In the wrist of a submersible's hydraulic arm, a rotary actuator has two output flanges, 62 mm across and 90 mm apart over their outer faces, each with four M6 threads on a 40 mm circle. A side piece on each flange must carry the turning force to a flat aluminium cross plate that lies 65 mm from the actuator's axis and is 96 mm wide in the direction of swing. The actuator peaks at 300 N m, shared by the two sides, its body has a radius of 39 mm between them, and all of it works in sea water; four side pieces are needed a year.

Each side piece sees 150 N m. I cut it from 8 mm 6061-T6 plate, which is light at the end of an arm, welds to the cross plate and can be anodised afterwards.

A 36 mm radius round the axis covers the actuator's flange and leaves 12.7 mm of metal outside the screw holes. From there the sides spread to 80 mm at the cross plate, so the weld, where the alloy is softened, has the widest section: 150,000 / (8 × 80² / 6) = 18 MPa. Across the holes it is about 26 MPa.

Four M6 screws in 6.6 mm holes would have to hold 150 / (4 × 0.02) = 1.9 kN each, by friction alone. A stainless M6 of class 80 clamps with about 8.4 kN, which at a friction of 0.15 holds 1.3 kN. With screws alone the joint would therefore slip at about 100 N m of the 150, and work them loose. So the piece also has two 8 mm holes, opposite each other on the 40 mm circle and midway between screws. They aren't cut with the blank, but drilled and reamed through piece and flange together once the cross plate is welded on. They take stainless pins, set with retaining compound, that reach 6 mm into the flange; it is 9.9 mm thick, so the drill's point stays short of the body behind it. Each pin then takes 150 / (2 × 0.02) = 3.75 kN, which is 75 MPa of shear in the pin and 78 MPa of pressure on the flange's alloy. The piece is flat and lies wholly outside the flanges, so the actuator's body turns freely between the two. It has no left or right hand, and one drawing serves all four.

CAD program (FreeCAD, mm):

```python
"""Fork cheek."""

import math

import FreeCAD as App
import Part
from FreeCAD import Vector

CLEAR = {3: 3.4, 4: 4.5, 5: 5.5, 6: 6.6, 8: 9, 10: 11, 12: 13.5, 16: 17.5, 24: 25}
KNUCKLE_BOLTS = 20
KNUCKLE_PIN_D = 8  # two pins carry the turning force, which the screws' friction can't
FORK_REACH = 65
FORK_T = 8


def polar(radius, angle, about=Vector(0, 0, 0)):
    return about + Vector(radius * math.cos(math.radians(angle)), radius * math.sin(math.radians(angle)), 0)


def circle_of(pcd, count, first=0):
    return [polar(pcd / 2, first + k * 360 / count) for k in range(count)]


def pierce(plate, points, d):
    return plate.cut([Part.makeCylinder(d / 2, FORK_T + 2, p - Vector(0, 0, 1)) for p in points])


def link(circles):
    """The outline that wraps the circles (centre, radius), given anticlockwise."""
    ways = []
    for (a, ra), (b, rb) in zip(circles, circles[1:] + circles[:1]):
        ways.append(math.degrees(math.atan2(b.y - a.y, b.x - a.x) - math.acos((ra - rb) / a.distanceToPoint(b))))
    outline = []
    for k, (centre, radius) in enumerate(circles):
        after, reach = circles[(k + 1) % len(circles)]
        if radius:
            start = ways[k - 1]
            sweep = (ways[k] - start) % 360
            arc = Part.Arc(*[polar(radius, start + t * sweep, centre) for t in (0, 0.5, 1)])
            outline.append(arc.toShape())
        outline.append(Part.LineSegment(polar(radius, ways[k], centre), polar(reach, ways[k], after)).toShape())
    return Part.Face(Part.Wire(outline))


blank = link([(Vector(0, 0, 0), 36), (Vector(40, FORK_REACH, 0), 0), (Vector(-40, FORK_REACH, 0), 0)])
cheek = blank.extrude(Vector(0, 0, FORK_T))
cheek = pierce(cheek, circle_of(2 * KNUCKLE_BOLTS, 4), CLEAR[6])
cheek = pierce(cheek, circle_of(2 * KNUCKLE_BOLTS, 2, 45), KNUCKLE_PIN_D)  # not cut with the blank: drilled and reamed together with the flange, after welding

result = cheek
Part.show(result)
```
